The antenna mast of a marking robot stands on top of the swivel housing of its front caster, and one part, 40 a year, has to hold the mast and keep dust out of the bearings. Heights count from the housing's top face, which is 58 across with a 42 bore and four M4 holes, 10 deep, on a 50 mm circle. Inside, the caster's nut turns freely: it is 20.8 over its corners up to 0.8, 16.2 across up to 4.4, and its 12 mm stem ends at 7. The mast has a 5/8-11 UNC stud 22 long, of which the first 4 under its collar are plain, and the collar must seat at 68. A hand may push sideways with 100 N at 439. Rain gets in.

The part is a lid and a threaded post in one, turned from 6061 and anodised.

A spigot 41.9 across and 3 deep centres it in the housing's bore, and a flange 58 across and 8 thick covers the housing. Underneath, a recess 24 across reaches up to 6. It leaves 1.6 mm round and above the turning nut, and the stem's tip runs free in the 13.5 mm bore beyond.

The post is 28 mm across and ends at 68. It is tapped 26 deep, 4 mm more than the stud, so that the collar seats before the stud bottoms. About 18 mm of thread engage, more than one diameter.

At the foot of the post the push makes 100 × 431 mm = 43 N·m, only 21 MPa in the ring section. Just below, the recess leaves a neck of 2.8 mm between its corner and the post's foot. Taken as a ring of 28 by 24, it sees about 44 MPa. The flange's bending adds to that, but 6061-T6 yields only at about 240 MPa. The push also tilts the flange over its edge and loads the farthest M4 screw with about 0.5 kN, which is little for that size.

The model, in CadQuery:

```python
"""Mast socket. Closes the swivel housing; tapped 5/8-11 UNC for the mast."""

import cadquery as cq

SHEET = 2
NOSE_Z = 281
BEAM_T = 4
B6004 = (20, 42, 12)
LEAD_IN = 0.5
SWIVEL_D = 58
SWIVEL_TO = 73
SOCKET_D, SOCKET_FLANGE_T, SOCKET_RECESS = 28, 8, 6
SOCKET_PCD = 50
MAST_FROM = 428
PLUG_STUD = 22
SURVEY_D = 25.4 * 5 / 8
SURVEY_CORE = 13.5
STUD_THREAD = PLUG_STUD + 4
CLEAR = {2.5: 2.7, 3: 3.2, 4: 4.5, 5: 5.5, 6: 6.6}

FLOOR_Z = NOSE_Z + SHEET
BEAM_Z = FLOOR_Z + BEAM_T


def lead_ins(body, *rims, size=LEAD_IN):
    """Chamfers the round edges at these (diameter, z)."""
    return body.edges("%CIRCLE").filter(
        lambda e: any(abs(2 * e.radius() - d) < 0.2 and abs(e.Center().z - z) < 0.01 for d, z in rims)
    ).chamfer(size)


SOCKET_L = MAST_FROM - BEAM_Z - SWIVEL_TO

spigot, core, recess, thread_from = B6004[1] - 0.1, SURVEY_CORE, 24, SOCKET_L - STUD_THREAD
socket = (
    cq.Workplane("XZ")
    .polyline([
        (recess / 2, -3), (spigot / 2, -3), (spigot / 2, 0), (SWIVEL_D / 2, 0), (SWIVEL_D / 2, SOCKET_FLANGE_T),
        (SOCKET_D / 2, SOCKET_FLANGE_T),
        (SOCKET_D / 2, SOCKET_L), (SURVEY_D / 2, SOCKET_L), (SURVEY_D / 2, thread_from), (core / 2, thread_from),
        (core / 2, SOCKET_RECESS), (recess / 2, SOCKET_RECESS),
    ])
    .close()
    .revolve(360, (0, 0, 0), (0, 1, 0))
)
socket = lead_ins(socket, (spigot, -3), (SWIVEL_D, SOCKET_FLANGE_T), (SOCKET_D, SOCKET_L))

holes = (
    cq.Workplane("XY")
    .polarArray(SOCKET_PCD / 2, 0, 360, 4)
    .circle(CLEAR[4] / 2)
    .extrude(SOCKET_FLANGE_T + 1)
)

result = socket.cut(holes)
```
